The left half of a toy climber's case carries its gears, motor and one limb; make 100,000 a year. In mm, x runs from the middle plane, y aft from mid-length, z from the underside. A 5.85 crank hub turns at y −3.2, z 11, its tip at x −11.5, with up to 12 N·mm from a hexagon axle 2 across flats. A limb, a hook, slides by its 4.7 slot about y −3.2, z 28.5, from x −17.7 to −23; a knob keeps it on, its 2.35 stem entering the pin at x −23.3 and its 3.0 barbs catching 6.8 deep. A 1.5 axle pin starts at x −12.8, y −7.3, z 21.2. The 6 x 12 motor enters from behind at x 0, rising 16° aft, its front 12.2 from that pin. A gear carrier seats at x 3.6, on y −14.8, z 11.4 and y 10.3, z 12. The cover meets it at x 0.3 and keeps the motor down with a rib at x 3, with 2 x 6 screws at y ±13.3, z 4.5 and 35. A panel's 3.3 pivot pin ends at x −7.8, y 0, z 36.3. It stands on a stalk whose side is at x −4.3; the stalk's toe, 2.4 thick, 6.5 down from the pivot and out to x −3.8, must stop at 12° nose down, before the panel's tray meets the limbs. Pegs of 3 enter at x −14.6: in front at z 22, below at y 8.

Everything here is located from one wall, so I make wall, posts and bearings as one ABS moulding. The wall is 1.4 mm thick with a rim, and nearly everything inside stands along the pull direction with 0.7° of draft.

The screw posts are 4 mm at their ends and about 14 mm tall to the seam, so each has two ribs. Their pilots take about 5 mm of each screw. Two taller ribbed posts take the carrier on 3.2 mm spigots.

The motor cradle never closes over the motor: only two straight jaws rise past its middle plane, so no slide is needed. Its 5.9 mm bore grips the 6 mm can, and a 5.4 mm way in front lets the pinion through.

The limb slides on a hollow 4.3 mm pin. Its root has a 0.7 mm blend inside a ring, because a knock on the pin's end bends it there. A drafted 6 mm cup carries the crank hub.

The rivets round the wall skip y 10.1, z 1.7: one there would bulge 0.13 mm into the socket of the lower peg.

The model, in CadQuery:

```python
"""Gearbox body. Drawn with Z along the brief's x, X along its y and Y along its z; the side wall is drawn at +Z, then mirrored to -Z."""

from math import cos, radians, sin, sqrt, tan
import cadquery as cq

DRAFT = 0.7
WALL, RIM, RIB = 1.4, 1.2, 1.0
EDGE_R, LEAD = 0.4, 0.3  # broken edges and lead-in chamfers
END_PLAY, SLIP, SEAT_L = 0.2, 0.05, 2.8  # end play, a seat's clearance, and the undrafted length of a seat
RUN = 0.15  # play of a wheel or hub in its bearing
GRIP = 0.04
CRUSH, CRUSH_RIB_D = 0.1, 0.5  # interference at the narrow ribs and flats that a push fit crushes
BARB = 0.3
BARB_RAMP = 0.8
CASE_L, CASE_H, CASE_R = 37, 39.5, 2
WALL_X, RIM_X = 15.2, 11.8
INNER_X = WALL_X - WALL
RIVET_R, RIVET_H = 0.8, 0.55
RIVET_LOW, RIVET_STEP_Y, RIVET_STEP_Z, RIVET_ROWS = 1.7, 6.75, 7.2, 6
PEG_D, PEG_X, PEG_Z, BASE_PEG_Y = 3, 14.6, 22, 8
PEG_DEPTH = 5
PEG_CATCH = 3  # how deep in its socket a peg is caught
POST_Y, POST_LOW, POST_HIGH, POST_D = 13.3, 4.5, 35, 4
POST_RIBS = {(-POST_Y, POST_LOW): (100, 205), (POST_Y, POST_LOW): (80, -25),  # each post's place, and the ways its ribs point
             (-POST_Y, POST_HIGH): (100, 195), (POST_Y, POST_HIGH): (80, 165)}
SEAM_X = 0.3
SLEEVE_D = 6.8
SLEEVE_LAP = 2
PILOT_D = 1.55
PILOT_DEPTH = 7
AXLE_Y, AXLE_Z, GUIDE_RISE, THROW = -3.2, 11, 17.5, 6
GUIDE_Z = AXLE_Z + GUIDE_RISE
AXLE_D = 2.4
AXLE_WAY = AXLE_D + 2 * RUN
CUP_D = 6
CUP_X = 11.3
MARK_DEPTH, MARK_GAP = 0.4, 0.6
PIN_D, PIN_BORE, PIN_END_X = 4.3, 2.4, 23.3
RING_D = 9.2
RING_BORE = 7
COLLAR_X = 17.5
RING_FLOOR_X, PIN_ROOT_R = 16.7, 0.7
DISC_D = 15.6
LOBE_D = 7.8
LOBE_BLEND = 1.5
STEM_CATCH = 6.8
CATCH_X, CATCH_BORE = PIN_END_X - STEM_CATCH, PIN_BORE + 2 * BARB + END_PLAY
MODULE = 0.5
CROWN_PINION, SECOND_TEETH = 9, 35
CENTRES, UPPER_ANGLE = MODULE * (CROWN_PINION + SECOND_TEETH) / 2, 112
UPPER_Y, UPPER_Z = AXLE_Y + CENTRES * cos(radians(UPPER_ANGLE)), AXLE_Z + CENTRES * sin(radians(UPPER_ANGLE))
UPPER_D = 1.5
UPPER_X = -12.8
UPPER_BOSS_D = 4
FACE_W = 1.5
THIRD_PINION_L = 4.6
THIRD_X = -3.2
CARRIER_POSTS = {(-14.8, 11.4): 200, (10.3, 12): -20}  # each post's place, and the way its rib points
CARRIER_X = 3.6
CARRIER_R = 3.1
SPIGOT_D, SPIGOT_L = 3.2, 3
MOTOR_D, MOTOR_L, MOTOR_FRONT, MOTOR_ANGLE = 6, 12, 12.2, 16
BULKHEAD = MOTOR_FRONT + MOTOR_L - RIB
CRADLE_HALF, CRADLE_FLANGE, PINION_WAY = MOTOR_D / 2 + RIB, 3, 5.4
BULKHEAD_LOW = -3.5
BULKHEAD_TOP = 6
PIVOT_Z, PIVOT_D, PIVOT_END, PIVOT_SLEEVE_D = 36.3, 3.3, 7.8, 6
TILT, TILT_RANGE = 4, [-31, 8]  # at 8 the running hooks clear the tray by 1.2
TOE_L = 6.5
TOE_T = 2.4
STOP_T = 1.8
STOP_X = 1
PIVOT_RIBS, PIVOT_GRIP_L = 3, 1.8  # crush ribs in each sleeve, and how much of the pivot pin they grip
BODY_SQUEEZE = 0.05
STALK_W = 8.6
STALK_T = 6
SLOPE = tan(radians(DRAFT))


def set_at(part, place, angle=0):
    """The part turned about Z, then moved to its (x, y) place."""
    return part.rotate((0, 0, 0), (0, 0, 1), angle).translate((place[0], place[1], 0))


def set_on(part, plane):
    """The part moved from the XY plane to another."""
    return cq.Workplane(obj=part.val().moved(cq.Location(plane)))


def rod(d, start, end):
    """A plain pin or hole along Z."""
    return cq.Workplane("XY", origin=(0, 0, start)).circle(d / 2).extrude(end - start)


def cone(d_start, d_end, start, end):
    """A cone along Z."""
    return cq.Workplane(obj=cq.Solid.makeCone(d_start / 2, d_end / 2, abs(end - start), cq.Vector(0, 0, start), cq.Vector(0, 0, end - start)))


def boss(d, root, tip):
    """A drafted boss or cored hole along Z, d across at its tip."""
    return cone(d + 2 * SLOPE * abs(tip - root), d, root, tip)


def round_boss(d, root, tip, radius=EDGE_R):
    """A drafted boss along Z whose tip has a rounded edge."""
    return boss(d, root, tip).edges(cq.selectors.RadiusNthSelector(0)).fillet(radius)


def lead_in(d, mouth, way, size=LEAD):
    """The chamfer of a hole that runs from its mouth along way."""
    return cone(d + 2 * size, d - 2 * size, mouth, mouth + 2 * size * way)


def spigot(d, root, tip):
    """A plain pin with a chamfered tip."""
    neck = tip - LEAD * (1 if tip > root else -1)
    return rod(d, root, neck).union(cone(d, d - 2 * LEAD, neck, tip))


def limb_pin(root):
    """A drafted pin for a hook to run on, with a chamfered tip."""
    return boss(PIN_D, root, PIN_END_X - END_PLAY).union(cone(PIN_D, PIN_D - 2 * END_PLAY, PIN_END_X - END_PLAY, PIN_END_X))


def knob_seat(back):
    """The bore of such a pin: a knob's barbs pass its throat and catch behind the step."""
    return (
        boss(PIN_BORE, PIN_END_X, CATCH_X + SEAT_L)
        .union(rod(PIN_BORE, CATCH_X, CATCH_X + SEAT_L))
        .union(boss(CATCH_BORE, back, CATCH_X))
        .union(lead_in(PIN_BORE, PIN_END_X, -1))
    )


def blade(outline, root, tip):
    """A drafted rib along Z that has the given outline at its tip."""
    foot = outline.offset2D(SLOPE * abs(tip - root), "intersection")
    return foot.extrude(tip - root, taper=DRAFT).translate((0, 0, root))


def strip(x0, x1, y0, y1):
    """A rectangle between these bounds."""
    return cq.Workplane("XY").center((x0 + x1) / 2, (y0 + y1) / 2).rect(x1 - x0, y1 - y0)


def u_section(plane, width, reach):
    """A U whose round end is centred on the plane's origin and whose legs run reach along -X."""
    return (
        cq.Workplane(plane)
        .moveTo(-reach, -width / 2)
        .lineTo(0, -width / 2)
        .threePointArc((width / 2, 0), (0, width / 2))
        .lineTo(-reach, width / 2)
        .close()
    )


def post_rib(angle, reach, tip):
    """A round-crested rib on a post."""
    rib = blade(u_section("XY", RIB, reach - RIB / 2 - PILOT_D), -INNER_X, tip)
    return rib.translate((reach - RIB / 2, 0, 0)).rotate((0, 0, 0), (0, 0, 1), angle)


def peg_catch():
    """A ramped ridge on the outer side of a peg's socket that runs along Z."""
    crest, foot = PEG_D / 2 - BARB, PEG_D / 2
    corners = [(foot, RIB - BARB_RAMP), (crest, RIB), (crest, PEG_CATCH), (foot, PEG_CATCH + BARB)]
    return cq.Workplane("XZ").polyline(corners).close().extrude(PEG_D / 2, both=True)


def crank_outline(gap=0):
    """The crank disc with its lobe on +X."""
    disc, lobe = DISC_D / 2 + gap, LOBE_D / 2 + gap
    # Centre of the blend between disc and lobe, and the points where it touches them
    x = ((disc + LOBE_BLEND) ** 2 - (lobe + LOBE_BLEND) ** 2 + THROW ** 2) / (2 * THROW)
    y = sqrt((disc + LOBE_BLEND) ** 2 - x ** 2)
    on_disc, on_lobe = disc / (disc + LOBE_BLEND), lobe / (lobe + LOBE_BLEND)
    disc_x, disc_y = x * on_disc, y * on_disc
    lobe_x, lobe_y = THROW + (x - THROW) * on_lobe, y * on_lobe
    return (
        cq.Workplane("XY")
        .moveTo(disc_x, disc_y)
        .threePointArc((-disc, 0), (disc_x, -disc_y))
        .tangentArcPoint((lobe_x, -lobe_y), relative=False)
        .threePointArc((THROW + lobe, 0), (lobe_x, lobe_y))
        .tangentArcPoint((disc_x, disc_y), relative=False)
        .close()
    )


PEG_SOCKETS = [cq.Plane((way * CASE_L / 2, PEG_Z, PEG_X), (0, 0, 1), (-way, 0, 0)) for way in (-1, 1)] + [cq.Plane((BASE_PEG_Y, 0, PEG_X), (0, 0, 1), (0, 1, 0))]
RIVETS = [((i - (RIVET_ROWS - 1) / 2) * RIVET_STEP_Y, RIVET_LOW + j * RIVET_STEP_Z) for i in range(RIVET_ROWS) for j in range(RIVET_ROWS)
          if {i, j} & {0, RIVET_ROWS - 1} and j != 3 and (i, j) not in ((2, 0), (4, 0))]  # none under the crank or beside the lower peg


def case_block(top, inset=0):
    """The drafted block of the case's outline, from the rim to top."""
    outline = cq.Sketch().rect(CASE_L - 2 * inset, CASE_H - 2 * inset).vertices().fillet(CASE_R - inset)
    return cq.Workplane("XY", origin=(0, CASE_H / 2, RIM_X)).placeSketch(outline).extrude(top - RIM_X, taper=DRAFT)


def side_wall(mark_angle, squeeze):
    """What body and cover share: a rimmed wall with peg sockets, rivets, guide pin, pivot sleeve and axle bearing."""
    pocket = case_block(INNER_X, RIM).faces(">Z").edges().fillet(EDGE_R)
    wall = case_block(WALL_X).faces(">Z").edges().fillet(EDGE_R).cut(pocket)

    # Sockets for the 3 mm pegs: one in front, its twin behind, and one below
    for socket in PEG_SOCKETS:
        wall = wall.union(u_section(socket, PEG_D + 2 * RIB, PEG_X - RIM_X).extrude(PEG_DEPTH + RIB))
    wall = wall.intersect(case_block(COLLAR_X))
    for socket in PEG_SOCKETS:
        wall = (
            wall.cut(u_section(socket, PEG_D - GRIP, PEG_X - RIM_X).extrude(PEG_DEPTH))
            .union(set_on(peg_catch(), socket))
            .cut(set_on(lead_in(PEG_D - GRIP, 0, 1, END_PLAY), socket))
        )
    wall = wall.union(cq.Workplane("XY", origin=(0, 0, WALL_X + RIVET_H - RIVET_R)).pushPoints(RIVETS).sphere(RIVET_R))

    # Hollow guide pin in a ring that the hook slides on. The pin's root is blended, and its bore widens only under the ring's floor
    guide = (
        round_boss(RING_D, WALL_X, COLLAR_X, LEAD)
        .cut(boss(RING_BORE, COLLAR_X, RING_FLOOR_X))
        .union(limb_pin(RING_FLOOR_X))
        .edges(cq.selectors.BoxSelector((-RING_D, -RING_D, RING_FLOOR_X - SLIP), (RING_D, RING_D, RING_FLOOR_X + SLIP)))
        .edges(cq.selectors.RadiusNthSelector(0))
        .fillet(PIN_ROOT_R)
    )
    guide_place = (AXLE_Y, GUIDE_Z)
    wall = (
        wall.union(set_at(guide, guide_place))
        .union(set_at(boss(PIN_D + RIB, INNER_X, INNER_X - RIB), guide_place))
        .cut(set_at(knob_seat(INNER_X - RIB), guide_place))
    )

    # Recess that marks how to set the crank, and the cup in which the crank's hub runs
    axle = (AXLE_Y, AXLE_Z)
    pad = crank_outline(MARK_GAP + RIB).extrude(MARK_DEPTH).translate((0, 0, INNER_X - MARK_DEPTH))
    recess = crank_outline(MARK_GAP).extrude(MARK_DEPTH).translate((0, 0, WALL_X - MARK_DEPTH))
    wall = (
        wall.union(set_at(pad, axle, mark_angle))
        .cut(set_at(recess, axle, mark_angle))
        .union(set_at(boss(CUP_D + 2 * RIM, INNER_X, CUP_X - RIM), axle))
        .cut(set_at(boss(CUP_D, WALL_X, CUP_X), axle))
        .cut(set_at(rod(AXLE_WAY, CUP_X - RIM, CUP_X), axle))
        .cut(set_at(lead_in(AXLE_WAY, CUP_X - RIM, 1), axle))
    )

    # Rib under the pivot sleeve: it stops the stalk's toe before the tray reaches the hooks
    mouth, pivot = STALK_W / 2 - squeeze, (0, PIVOT_Z)
    for rib in (
        blade(strip(0, STOP_T, -TOE_L, -STALK_T / 2 - LEAD), INNER_X, STOP_X),
        blade(strip(LEAD / 2, STOP_T - LEAD / 2, -TOE_L / 2 - RIB, -PIVOT_D / 2), INNER_X, mouth + EDGE_R),
    ):
        wall = wall.union(set_at(rib.translate((TOE_T / 2 + SLIP, 0, 0)), pivot, TILT + TILT_RANGE[1]))

    # Sleeve for a pivot pin of the panel support. Its ribs grip the pin, and the walls spring out between their screws and press both sleeves on the stalk
    grip_start = PIVOT_END - PIVOT_GRIP_L
    crush_ribs = (
        cq.Workplane("XY", origin=(0, PIVOT_Z, grip_start))
        .polarArray((PIVOT_D - CRUSH + CRUSH_RIB_D) / 2, 90, 360, PIVOT_RIBS)
        .circle(CRUSH_RIB_D / 2)
        .extrude(INNER_X - grip_start)
    )
    return (
        wall.union(set_at(round_boss(PIVOT_SLEEVE_D, INNER_X, mouth, LEAD), pivot))
        .cut(set_at(boss(PIVOT_D + RUN - 2 * SLOPE * (INNER_X - PIVOT_END), mouth, INNER_X), pivot))
        .union(crush_ribs)
        .cut(set_at(lead_in(PIVOT_D + RUN, mouth, 1), pivot))
    )


def make_gearbox_body():
    body = side_wall(180, BODY_SQUEEZE).mirror("XY")

    # Ribbed screw posts: the cover's sleeves go over their ends
    post_end = SEAM_X + SLEEVE_LAP
    for place, angles in POST_RIBS.items():
        post = (
            boss(POST_D, -INNER_X, SEAM_X)
            .union(spigot(POST_D, SEAM_X, post_end))
            .cut(boss(PILOT_D - SLIP, post_end, post_end - PILOT_DEPTH))
            .cut(lead_in(PILOT_D, post_end, -1))
        )
        for angle in angles:
            post = post.union(post_rib(angle, SLEEVE_D / 2, SEAM_X - END_PLAY))
        body = body.union(set_at(post, place))

    # Ribbed posts for the gear carrier
    for place, angle in CARRIER_POSTS.items():
        post = (
            boss(POST_D, -INNER_X, CARRIER_X)
            .union(spigot(SPIGOT_D, CARRIER_X, CARRIER_X + SPIGOT_L))
            .union(post_rib(angle, CARRIER_R, CARRIER_X))
        )
        body = body.union(set_at(post, place))

    # Seat of the upper axle
    seat, upper = THIRD_X - FACE_W - THIRD_PINION_L - END_PLAY, (UPPER_Y, UPPER_Z)
    body = (
        body.union(set_at(boss(UPPER_BOSS_D, -INNER_X, seat), upper))
        .cut(set_at(rod(UPPER_D + SLIP, UPPER_X, seat), upper))
        .cut(set_at(lead_in(UPPER_D + SLIP, seat, -1), upper))
    )

    # Motor cradle: a stop with two chamfered jaws in front, a spine, and half a bulkhead behind that rises to the post
    stop, mouth = MOTOR_FRONT - RIB, BULKHEAD + RIB + RIB / 2
    inner, end = MOTOR_D / 2, stop + CRADLE_FLANGE
    jaw = [(stop, inner), (end - 2 * LEAD, inner), (end, inner + LEAD), (end, CRADLE_HALF), (stop, CRADLE_HALF)]
    front_jaw = blade(cq.Workplane("XY").polyline(jaw).close(), -INNER_X, MOTOR_D / 2 - RIB)
    rear_jaw = blade(strip(BULKHEAD - RIB, mouth, inner, CRADLE_HALF), -INNER_X, 0)
    cradle = (
        blade(strip(stop, MOTOR_FRONT, -CRADLE_HALF, CRADLE_HALF), -INNER_X, 0)
        .union(blade(strip(MOTOR_FRONT - RIB / 2, BULKHEAD + RIB / 2, -RIB / 2, RIB / 2), -INNER_X, -MOTOR_D / 2))
        .union(blade(strip(BULKHEAD, BULKHEAD + RIB, BULKHEAD_LOW, BULKHEAD_TOP), -INNER_X, 0))
        .union(front_jaw)
        .union(front_jaw.mirror("XZ"))
        .union(rear_jaw)
        .union(rear_jaw.mirror("XZ"))
    )
    body = body.union(set_at(cradle, upper, MOTOR_ANGLE))
    for bore in (
        rod(PINION_WAY, stop - RIB, MOTOR_FRONT),
        rod(MOTOR_D - CRUSH, MOTOR_FRONT, BULKHEAD + 2 * RIB),
        cone(MOTOR_D - 2 * CRUSH, MOTOR_D + 2 * EDGE_R, BULKHEAD + RIB - LEAD, mouth + SLIP),
    ):
        body = body.cut(set_at(bore.rotate((0, 0, 0), (0, 1, 0), 90), upper, MOTOR_ANGLE))
    return body


result = make_gearbox_body()
```
